Inside a boat's sealed electronics box, one part carries the power units and leads about 20 W of heat to a cooling post.

Datum: centre of the box, y forward.
- Box: 154 × 348 mm inside, with 12 mm corner posts at x = ±73, y = ±172. Floor bosses 4 mm high take M3 screws at x = ±45, y = ±150.
- Cooling post: 24 mm across, beneath x = 0, y = -96, fixed in the boat's keel; an M5 screw from above draws the part down onto it, and the box with it.
- Units on M3 screws: charger at x = ±50, y = -76 and 12; two speed controllers at x = ±18 and ±48, y = -118; circuit board at x = ±63, y = 47 and 137; upper shelf at x = ±63, y = -100 and -12.
- All are fitted from above, with no access below.
- Total load about 1 kg, with wave shocks.
- 60 a year.

Heat and mounting both ask for one flat metal sheet, so I use 2 mm aluminium 5052-H32. The speed controllers bolt straight to it on either side of the cooling post, so their heat has only a few centimetres to travel.

It measures 146 × 316 mm. That leaves 4 mm along each side wall and clears the corner posts, so it drops in with its power units fitted.

Nobody can hold a nut underneath, so sixteen 4.2 mm holes take clinched M3 nuts and standoffs, pressed in beforehand. Nut heads 1.5 mm high fit within the 4 mm under the sheet. Four 3.4 mm holes match the bosses. The hole over the post is 6.5 mm for an M5 screw, which gives the box some play sideways.

There are no bends, so the blank is laser-cut and, in the sealed box, left bare.

The model, in build123d:

```python
"""Tray. Carries the power parts and leads their heat to the cooler."""

from build123d import *

COOLER_AT = (0, -106)
COOLER_SCREW_HOLE = 6.5
SHEET = 2
BOX_Y = -10
TRAY = (146, 316)
TRAY_HOLES = [(x, y) for x in (-45, 45) for y in (-150, 150)]
BOARD_Y = 92
BOARD_HOLES = [(x, y) for x in (-63, 63) for y in (-45, 45)]
CHARGER_Y = -32
CHARGER_HOLES = [(x, y) for x in (-50, 50) for y in (-44, 44)]
ESC_AT = [(-33, -118), (33, -118)]
ESC_HOLES = [(-15, 0), (15, 0)]
SHELF_Y = -68
SHELF_HOLES = [(x, y) for x in (-63, 63) for y in (-32, 56)]
CLEAR = {2.5: 2.9, 3: 3.4, 4: 4.5}
CLINCH_HOLE = {3: 4.2, 4: 5.4}


def shifted(points, x, y):
    return [(a + x, b + y) for a, b in points]


def pierced(width, length, radius, *holes, at=(0, 0)):
    """A rounded rectangle with groups of holes, each (diameter, places)."""
    with BuildSketch(mode=Mode.PRIVATE) as sketch:
        with Locations(at):
            RectangleRounded(width, length, radius)
        for diameter, places in holes:
            with Locations(*places):
                Circle(diameter / 2, mode=Mode.SUBTRACT)
    return sketch.face()


COOLER_IN_BOX = (COOLER_AT[0], COOLER_AT[1] - BOX_Y)
TRAY_NUTS = shifted(CHARGER_HOLES, 0, CHARGER_Y) + [p for at in ESC_AT for p in shifted(ESC_HOLES, *at)] + shifted(SHELF_HOLES, 0, SHELF_Y)
TRAY_STANDOFFS = shifted(BOARD_HOLES, 0, BOARD_Y)

with BuildPart() as tray:
    extrude(pierced(*TRAY, 6, (CLEAR[3], TRAY_HOLES), (CLINCH_HOLE[3], TRAY_NUTS + TRAY_STANDOFFS), (COOLER_SCREW_HOLE, [COOLER_IN_BOX])), amount=SHEET)

result = tray.part
```
